I need the body of a ground rod clamp. It takes a driven rod and a bare copper wire, and a bolt squeezes the two together against it.

Measure along the bolt's axis from the point where its tip meets the rod. The rod, 17.3 to 19.05 mm in diameter, crosses that axis squarely. The wire, 2.6 to 7.4 mm, lies parallel to the rod on its far side, so its back is at 19.9 to 26.45 mm. It must not slip sideways. The bolt's head face is at -21 mm and must never touch the body while clamping.

The bolt is 3/8-16 UNC with a flat tip. Under its 12 mm washer face is a plain neck, 8.4 mm across and 1.6 mm long. With the clamp empty, it may be run in until the head seats.

The bolt thrusts with 9 kN. The body passes over the rod's free top and is then buried in soil or concrete. We need 200,000 a year.

The 9 kN runs from the wire's seat back to the bolt's thread, so I make a closed ring and let two walls share it. At 4 mm thick and about 16 mm wide, they see 71 MPa in tension plus bending. Bending governs: reckoned by hand as an elastic frame held at the boss, the ring carries about 24 N·m behind the seat and 9 N·m in each wall, which with the tension makes some 330 and 280 MPa at the surface. Cast aluminium bronze CuAl10, with a proof strength near 240 MPa, therefore yields a little there when the bolt is first tightened. Yielded right through, those sections would carry about 30 and 14 N·m, so the ring holds, but of the 0.25 mm that it gives, about 0.05 mm stays. The bronze also suits burial beside copper.

The window is 20 mm wide and 27.9 mm long, which clears the largest rod and wire. It ends in a V with a 4 mm radius, where the gap to the rod narrows on both sides and traps the wire. Behind the seat the wall swells to 6.2 mm, because the thrust bends it there.

It is sand cast round a core, which keeps the seat straight and free of draft. The rims have 1.5 degrees. A boss 16.2 mm across, with 8.5 mm from its face to the window, gives about 7 mm of full thread, and its 82 degree countersink clears the bolt's neck. Small radii at the window's mouths keep them from nicking the wire.

CAD program (FreeCAD, mm):

```python
"""Body. Sand casting, parted at x = 0. The rod runs along z and the bolt along y.

The origin is the centre of the window's round end, halfway along the band, and +y points to the wire's seat.
The brief's zero, where the bolt's tip meets the rod, lies at y = -2.0 (smallest rod and wire) to -8.5 (largest).
"""

import FreeCAD as App
import Part
from FreeCAD import Vector
from math import atan2, copysign, pi, radians, sqrt, tan

INCH = 25.4
THREAD_D = 3 / 8 * INCH
WINDOW_W = 20
SHOULDER_Y = 9.2
APEX_Y = 18.4
FLANK_R = 21
SHOULDER_R = 7
SEAT_R = 4
WALL = 4
HEEL = 0.4  # added at the round end
RIM_APEX_Y = 17.4
SWELL_APEX_Y = 22.5
SWELL_FLANK_R = 200
NOSE_Y = RIM_APEX_Y + WALL
BAND = 16.5
NOSE_BAND = 19.4
DRAFT = 1.5
RIM_R = 1.2
LIP_R = 0.4
LIP_W = 1.2
SEAM_R = 0.5
SEAM_H = 0.15
BOSS_D = 16.2
BOSS_END = 18.5
BOSS_R = 0.8
BLEND_R = 3
COUNTERSINK_D = 11.2
COUNTERSINK_ANGLE = 82  # just deep enough to clear the bolt's plain neck


def line(start, end):
    return Part.LineSegment(start, end).toShape()


def outline(wall=0, heel=0, apex_y=APEX_Y, flank_r=FLANK_R):
    """The window seen along the rod, or the outside of a wall round it."""
    half = WINDOW_W / 2
    # Centres of the right flank, the right shoulder and the seat
    chord = Vector(-half, apex_y - SHOULDER_Y, 0)
    reach = sqrt(flank_r**2 - (chord.Length / 2) ** 2) / chord.Length
    flank_x = half / 2 - chord.y * reach
    flank_y = (SHOULDER_Y + apex_y) / 2 + chord.x * reach
    shoulder_x = half - SHOULDER_R
    shoulder_y = flank_y + sqrt((flank_r - SHOULDER_R) ** 2 - (shoulder_x - flank_x) ** 2)
    seat_y = flank_y + sqrt((flank_r - SEAT_R) ** 2 - flank_x**2)
    # Directions in which the flank meets the shoulder and the seat
    low = atan2(shoulder_y - flank_y, shoulder_x - flank_x)
    high = atan2(seat_y - flank_y, -flank_x)

    def arc(x, y, radius, start, end):
        circle = Part.Circle(Vector(x, y, 0), Vector(0, 0, 1), radius + wall)
        return Part.ArcOfCircle(circle, start, end).toShape()

    side = half + wall
    return Part.Wire([
        line(Vector(side, -heel, 0), Vector(side, shoulder_y, 0)),
        arc(shoulder_x, shoulder_y, SHOULDER_R, 0, low),
        arc(flank_x, flank_y, flank_r, low, high),
        arc(0, seat_y, SEAT_R, high, pi - high),
        arc(-flank_x, flank_y, flank_r, pi - high, pi - low),
        arc(-shoulder_x, shoulder_y, SHOULDER_R, pi - low, pi),
        line(Vector(-side, shoulder_y, 0), Vector(-side, -heel, 0)),
        arc(0, -heel, half, pi, 2 * pi),
    ])


def through(wire):
    """A profile extruded both ways along the rod, past the rims."""
    return Part.Face(wire.translated(Vector(0, 0, -BAND))).extrude(Vector(0, 0, 2 * BAND))


def half_band(proud=0):
    """The room between the flared rims on one side of the parting, drafted from it."""
    rise = (NOSE_BAND - BAND) / 2
    flare_r = (NOSE_Y**2 + rise**2) / (2 * rise)
    wires = []
    for x, inset in ((0, 0), (WINDOW_W, WINDOW_W * tan(radians(DRAFT)))):
        level = BAND / 2 + proud - inset
        r = flare_r + inset
        flare_y = sqrt(r**2 - (r - rise) ** 2)
        top = [
            Vector(x, inset - NOSE_Y, level),
            Vector(x, 0, level),
            Vector(x, flare_y / 2, level + r - sqrt(r**2 - (flare_y / 2) ** 2)),
            Vector(x, flare_y, level + rise),
            Vector(x, 2 * NOSE_Y - inset, level + rise),
        ]
        low = [Vector(p.x, p.y, -p.z) for p in top]
        wires.append(Part.Wire([
            line(top[0], top[1]),
            Part.Arc(top[1], top[2], top[3]).toShape(),
            line(top[3], top[4]),
            line(top[4], low[4]),
            line(low[4], low[3]),
            Part.Arc(low[3], low[2], low[1]).toShape(),
            line(low[1], low[0]),
            line(low[0], top[0]),
        ]))
    return Part.makeLoft(wires, True, True)


def middle(edge):
    return edge.valueAt(edge.getParameterByLength(edge.Length / 2))


def off_parting(edges):
    return [e for e in edges if abs(middle(e).x) > 0.1]


def on_surface(edges, solid):
    shell = solid.Shells[0]
    return [e for e in edges if shell.distToShape(Part.Vertex(middle(e)))[0] < 0.01]


def rim_edges(shape, band):
    """The edges round the rims, without the line across them where the flare starts."""
    return [e for e in on_surface(off_parting(shape.Edges), band) if abs(middle(e).y) > 0.1]


tapped = True

rim, waist = outline(WALL, HEEL, RIM_APEX_Y), outline(WALL, HEEL, SWELL_APEX_Y, SWELL_FLANK_R)

# The core's seam round each mouth of the window, drawn as an even bead
band = half_band(SEAM_H)
lips = through(outline(LIP_W)).common(band)
lips = lips.makeFillet(SEAM_R, rim_edges(lips, band))

# Ring and boss, blended
ring = Part.makeLoft(
    [rim.translated(Vector(0, 0, -NOSE_BAND / 2)), waist, rim.translated(Vector(0, 0, NOSE_BAND / 2))],
    True, False, False, 8)
boss = Part.makeCylinder(BOSS_D / 2, BOSS_END, Vector(0, -BOSS_END, 0), Vector(0, 1, 0))
body = ring.fuse(boss)
body = body.makeFillet(
    BLEND_R, [e for e in on_surface(body.Edges, boss) if e.BoundBox.YMin > 1 - BOSS_END])
body = body.makeFillet(BOSS_R, [e for e in body.Edges if e.BoundBox.YMax < 0.1 - BOSS_END])

# One half, with rounded rims
band = half_band()
body = body.common(band)
body = body.makeFillet(RIM_R, rim_edges(body, band))
body = body.fuse(lips).removeSplitter()

# Window, with lips that don't nick the wire
window = through(outline())
body = body.cut(window)
body = body.makeFillet(
    LIP_R, [e for e in on_surface(off_parting(body.Edges), window) if abs(middle(e).z) > 1])
body = body.fuse(body.mirror(Vector(0, 0, 0), Vector(1, 0, 0))).removeSplitter()

# The mould's seam across each rim, at the boss and at the nose, drawn as an even bead
beads = []
for edge in body.Edges:
    centre = middle(edge)
    if abs(centre.x) > 0.1 or edge.Length <= 2 * SEAM_R:
        continue
    along = edge.tangentAt(edge.getParameterByLength(edge.Length / 2))
    if abs(along.y) <= 0.98:
        continue
    sunk = centre - Vector(0, 0, copysign(SEAM_R - SEAM_H, centre.z))
    start, end = sunk - along * (edge.Length / 2), sunk + along * (edge.Length / 2)
    tip, side = along * SEAM_R, Vector(SEAM_R, 0, 0)
    profile = Part.Wire([
        line(start - tip, end + tip),
        Part.Arc(end + tip, end + (tip + side) * sqrt(0.5), end + side).toShape(),
        line(end + side, start + side),
        Part.Arc(start + side, start + (side - tip) * sqrt(0.5), start - tip).toShape(),
    ])
    beads.append(Part.Face(profile).revolve(sunk, along, 360))
body = body.multiFuse(beads)

if tapped:
    mouth, inward = Vector(0, -BOSS_END, 0), Vector(0, 1, 0)
    sink_h = COUNTERSINK_D / 2 / tan(radians(COUNTERSINK_ANGLE / 2))
    body = body.cut(Part.makeCylinder(THREAD_D / 2, BOSS_END, mouth, inward))  # tapped right through
    body = body.cut(Part.makeCone(COUNTERSINK_D / 2, 0, sink_h, mouth, inward))

result = body
Part.show(result)
```
